Between a robot's roll reducer and its forearm sits one connecting piece. Datum: the reducer's output face, z forwards.

Behind:
- Output 120 mm across, twelve M6 on a 100 mm circle, 6 mm hole for a locating pin on that circle.
- The reducer's case has a flange of 160 mm; the fixed housing, 184 mm across, ends at z = -7. Its rim has a 6 mm half-round notch, centred 91 mm from the axis and, at zero, opposite the locating pin.

In front:
- The forearm's rear face at z = 10, with a 130 mm locating bore 7 mm deep, twelve M6 threads on a 174 mm circle and a 6 mm pin hole on it. The forearm is closed in front, so these screws come from behind, with the reducer already fitted and the fixed housing not yet on.

Through the middle:
- A 62 mm tube, pressed in.

Loads: 401 N m about the axis, and about 900 N m of bending when the elbow drive brakes at full torque. The zero position must be checkable with a 6 mm gauge pin. Need: 300 a year.

Every working surface is round and on one axis, so I turn it from 6061-T6 bar, drill it and mill its one notch. A casting would need a pattern and the same machining. Aluminium keeps weight off the arm.

It is a 192 mm flange, 15 mm thick. A 5 mm recess behind fits over the output and centres the piece. The flange's back then stands 2 mm off the fixed housing. In front a 129.88 mm spigot, 6 mm high, centres the forearm.

The two bolt circles are driven from opposite sides, both with heads sunk 6.5 mm. On the 174 mm circle the 10 mm heads pass the reducer's flange with 2 mm to spare.

Tightened to 7.5 kN each, the inner bolts grip 12 × 7.5 × 50 × 0.15 = 675 N m, against 401. The 900 N m of bending pulls at the worst of them with 4 × 900 / (12 × 0.1) = 3000 N, so the joint stays shut. Blind reamed holes take the two pins, and a half-round notch in the back edge takes the gauge pin.

The part in CadQuery (millimetres):

```python
"""Neck."""

import math
import cadquery as cq

CLEARANCE = {6: 6.6}  # ISO 273, medium
COUNTERBORE = {6: 11}
DRILL_POINT = 140
LEAD_IN = 0.5

ZERO_PIN, ZERO_DEPTH = 6, 8


def under(z):
    return cq.Workplane(cq.Plane(origin=(0, 0, z), xDir=(1, 0, 0), normal=(0, 0, -1)))


def top(z):
    return cq.Workplane("XY", origin=(0, 0, z))


def shoulder(d, low, high, start=LEAD_IN, end=LEAD_IN):
    """Corners of one diameter of a turned piece, with the chamfers at its ends (negative in a bore)."""
    way = math.copysign(1, high - low)
    return [*([(d / 2 - start, low)] if start else []), (d / 2, low + way * abs(start)), (d / 2, high - way * abs(end)), *([(d / 2 - end, high)] if end else [])]


def drill_tip(d):
    return d / 2 / math.tan(math.radians(DRILL_POINT / 2))


def reamer(d, depth):
    """The tool for a reamed hole, down from the origin."""
    profile = [(0, 0), (d / 2, 0), (d / 2, -depth), (0, -depth - drill_tip(d))]
    return cq.Workplane("XZ").polyline(profile).close().revolve(360, (0, 0), (0, 1))


OUTPUT_D = 120
OUTPUT_BOLTS = (100, 12, 15, 6)  # circle, count, first angle, size
PIN_D = 6
BARREL_D = 184
MARK4_R = BARREL_D / 2 - 1
NECK_D, NECK_BACK, NECK_FRONT, NECK_SPIGOT, NECK_PLAY, NECK_CIRCLE = 192, -5, 10, (130, 16), 0.12, 174
TUBE4_D = 62
NECK_PIN = reamer(PIN_D, 7).rotate((0, 0, 0), (1, 0, 0), 180).translate((-OUTPUT_BOLTS[0] / 2, 0, 0))
NECK_CLOCK = reamer(PIN_D, 7).translate((-NECK_CIRCLE / 2, 0, NECK_FRONT))  # the forearm's dowel

# Half of a zero mark. A 6 mm gauge pin lies in both halves only when their axis is at zero.
NECK_MARK = (
    cq.Workplane("XY", origin=(MARK4_R + ZERO_PIN, 0, NECK_BACK))
    .slot2D(3 * ZERO_PIN, ZERO_PIN)
    .extrude(ZERO_DEPTH)
)


def neck_profile():
    return [
        *shoulder(OUTPUT_D, 0, NECK_BACK, 0, -LEAD_IN),
        *shoulder(NECK_D, NECK_BACK, NECK_FRONT, 1.5),
        *shoulder(NECK_SPIGOT[0] - NECK_PLAY, NECK_FRONT, NECK_SPIGOT[1], 0),
        *shoulder(TUBE4_D, NECK_SPIGOT[1], 0, -LEAD_IN, 0),
    ]


neck = (
    cq.Workplane("XZ")
    .polyline(neck_profile())
    .close()
    .revolve(360, (0, 0), (0, 1))
    # screws into the reducer's output
    .copyWorkplane(top(NECK_SPIGOT[1]))
    .polarArray(OUTPUT_BOLTS[0] / 2, OUTPUT_BOLTS[2], 360, OUTPUT_BOLTS[1])
    .cboreHole(CLEARANCE[6], COUNTERBORE[6], 6.5)
    # screws through the flange
    .copyWorkplane(under(NECK_BACK))
    .polarArray(NECK_CIRCLE / 2, 15, 360, 12)
    .cboreHole(CLEARANCE[6], COUNTERBORE[6], 6.5)
    .cut(NECK_PIN)
    .cut(NECK_CLOCK)
    .cut(NECK_MARK)
)

result = neck
```
